A toy drone in a ball-shaped cage has a glowing hoop at its equator, and this hoop also holds the craft together. Datum: its axis and mid-plane; sizes in mm; angles from the nose.

- Outside diameter 150; the cage beside it measures 149.2.
- It houses an LED strip 2.7 high and 0.2 thick, with LEDs standing 0.65 off it, lowered in from above. Light must show all round, and more strongly in five cage windows, 34 wide, at 0°, 72° and so on.
- Cage feet clamp it at heights ±1.8. Their 2.6 spigots, 2.7 long above and 0.8 below, lie at radius 71, 20° either side of each window's middle.
- Four frame blocks, 3.6 wide, end at radius 72.3 on the diagonals, undersides at -1.2. Screws of 1.2 rise at radius 70.3, heads at -3.2.
- Falls bring up to 60 N on one side, also in the cold.
- Yearly need: 200,000.

Light has to pass through a hoop that also takes the blows, so I choose a clarified impact grade of PP.

The section is a channel behind a closed face. The face is 0.8 mm thick and 5.6 mm high. The channel is 1.1 mm wide for a strip that measures 0.85 mm over its LEDs, and 2.9 mm deep for its 2.7 mm height. It is open above, so the ring is moulded along its axis without slides, with 0.65° of draft. A small dam separates the strip's two ends.

In each window the face widens to a pad of 16 × 15 mm.

Ten sockets of 2.9 mm take the spigots from both sides. The two spigots fill 3.5 of the 3.6 mm height, so the feet clamp the ring and not each other.

Each frame block stands in a shoe with 0.1 mm of play a side and a floor 1.2 mm thick. A boss under the floor brings the screw's head to -3.2.

The part in build123d (millimetres):

```python
"""Light ring."""

import math
from build123d import *

LOW = (Align.CENTER, Align.CENTER, Align.MIN)
CORNERS = [(-1, -1), (1, -1), (1, 1), (-1, 1)]  # front left, front right, rear right, rear left
CLEAR_D = 1.4
BOSS_D = 3
LEAD_IN = 0.3
RING_R, RING_H = 75, 5.6
RING_WALL, RING_DRAFT = 0.8, 0.65
CHANNEL_H, CHANNEL_W, CHANNEL_WALL = 3.6, 1.1, 0.7
RING_BORE = RING_R - RING_WALL
CHANNEL_R, CHANNEL_Z = RING_BORE - CHANNEL_W - CHANNEL_WALL, CHANNEL_WALL - CHANNEL_H / 2  # its inner face and its floor
SECTORS = 5
SECTOR = 360 / SECTORS
PAD_W, PAD_H, PAD_CORNER, PAD_BLEND = 16, 15, 5.5, 1
STRIP_R, STRIP_T, STRIP_W = 73.2, 0.2, 2.7
LED_STEP = 20
LED_PITCH = math.degrees(LED_STEP / (STRIP_R + STRIP_T / 2))
FIRST_LED = -13.5 * LED_PITCH  # two LEDs flank the front pad
STRIP_START, STRIP_GAP = FIRST_LED - LED_PITCH / 2, 4.5  # degrees; it is fed beside the rear right strut, and its tail is trimmed
LEG_AT = 15  # longitude from the middle of each tall window
FOOT_TOP = 3.2
FOOT_SCREW_R = 71
FOOT_REACH = 5
FOOT_SCREWS = [k * SECTOR + side * (LEG_AT + FOOT_REACH) for k in range(SECTORS) for side in (-1, 1)]
SPIGOT_D, SPIGOT_PLAY = 2.6, 0.3  # the spigots of both halves enter one socket of the ring
MOTOR_AT = 32  # from the centre, in x and in y
STRUT_BOTTOM = -1.2
BLOCK_W, BLOCK_SCREW_R = 3.6, 70.3  # each strut ends in a block, which stands in a shoe of the ring
BLOCK_END = CHANNEL_R - 0.1
BLOCK_START = 2 * BLOCK_SCREW_R - BLOCK_END
SHOE_FLOOR, SHOE_PLAY = 1.2, 0.1
DIAGONALS = [math.degrees(math.atan2(y, x)) for x, y in CORNERS]


def lean(height, degrees):
    return abs(height) * math.tan(math.radians(degrees))


def heading(longitude, latitude=0):
    a, b = math.radians(longitude), math.radians(latitude)
    return Vector(math.sin(a) * math.cos(b), -math.cos(a) * math.cos(b), math.sin(b))


def facing(longitude, radius):
    """An upright plane that looks outward at that longitude."""
    return Plane(heading(longitude) * radius, x_dir=heading(longitude + 90), z_dir=heading(longitude))


def four(x, y, z=0):
    return [Vector(sx * x, sy * y, z) for sx, sy in CORNERS]


MOTORS = four(MOTOR_AT, MOTOR_AT)


def ring_cutaway():
    """What one fifth of the ring's face lacks, seen from outside: all but its band and pad."""
    with BuildSketch() as kept:
        Rectangle(2 * RING_R, RING_H)
        RectangleRounded(PAD_W, PAD_H, PAD_CORNER)
        fillet([v for v in kept.vertices() if abs(v.X) <= PAD_W and abs(abs(v.Y) - RING_H / 2) < 1e-3], PAD_BLEND)
    with BuildSketch() as cutaway:
        Rectangle(2 * heading(SECTOR / 2 + 1).X * RING_R, 2 * PAD_H)
        add(kept.sketch, mode=Mode.SUBTRACT)
    return cutaway.sketch


def ring_shoe():
    """The seat of a strut's block, on +x. The block butts on the channel, and a screw from below draws it down."""
    room, floor = BLOCK_W + 2 * SHOE_PLAY, STRUT_BOTTOM - SHOE_FLOOR
    with BuildPart() as shoe:
        with BuildSketch(Plane.XY.offset(floor)), Locations((BLOCK_START, 0)):
            Rectangle(CHANNEL_R + CHANNEL_WALL / 2 - BLOCK_START, room + 2 * RING_WALL + 0.2, align=(Align.MIN, Align.CENTER))
        extrude(amount=CHANNEL_H / 2 - floor, taper=1)
        chamfer(shoe.edges().group_by(Axis.Z)[-1].sort_by(Axis.X)[0], 1.5)
        with BuildSketch(Plane.YZ.offset(CHANNEL_R)):
            right = [(room / 2, STRUT_BOTTOM), (room / 2 + 0.05, CHANNEL_H / 2 - LEAD_IN), (room / 2 + LEAD_IN, CHANNEL_H / 2)]
            Polygon(*right, *[(-y, z) for y, z in reversed(right)], align=None)
        extrude(amount=BLOCK_START - CHANNEL_R, mode=Mode.SUBTRACT)
        with Locations((BLOCK_SCREW_R, 0, -FOOT_TOP)):
            Cylinder(BOSS_D / 2, FOOT_TOP + floor, align=LOW)
            Cylinder(CLEAR_D / 2, FOOT_TOP, align=LOW, mode=Mode.SUBTRACT)
    return shoe.part


reach, half, socket = PAD_H / 2 + 1, CHANNEL_H / 2, (SPIGOT_D + SPIGOT_PLAY) / 2
outer, back, taper = RING_R - lean(reach, RING_DRAFT), CHANNEL_R + CHANNEL_WALL, lean(CHANNEL_H, RING_DRAFT)
with BuildPart() as ring:
    with BuildSketch(Plane.XZ):  # the face, then the channel behind it
        Polygon((RING_BORE + lean(reach - half, RING_DRAFT), -reach), (outer, -reach), (RING_R, 0), (outer, reach),
                (RING_BORE + lean(reach - CHANNEL_Z, RING_DRAFT), reach), (RING_BORE, CHANNEL_Z),
                (back, CHANNEL_Z), (back - taper, half), (CHANNEL_R, half), (CHANNEL_R - taper, -half), (RING_BORE, -half), align=None)
    revolve(axis=Axis.Z)
    with BuildSketch(*[facing(k * SECTOR, RING_R + 1) for k in range(SECTORS)]):
        add(ring_cutaway())
    extrude(amount=-RING_R / 3, mode=Mode.SUBTRACT)
    with Locations(*[heading(at) * FOOT_SCREW_R for at in FOOT_SCREWS]):  # sockets for the spigots
        Cone(socket + 0.6 + taper, socket + 0.6, CHANNEL_H)
        Cone(socket - taper, socket, CHANNEL_H, mode=Mode.SUBTRACT)
    shoe = ring_shoe()
    with PolarLocations(0, len(MOTORS), DIAGONALS[0]):
        add(shoe)
    with BuildSketch(facing(STRIP_START - STRIP_GAP / 2, back - CHANNEL_WALL / 2)):  # a dam between the strip's ends
        with Locations((0, CHANNEL_Z)):
            Rectangle(RING_WALL, STRIP_W / 2, align=(Align.CENTER, Align.MIN))
    extrude(amount=CHANNEL_W + CHANNEL_WALL)

result = ring.part
```
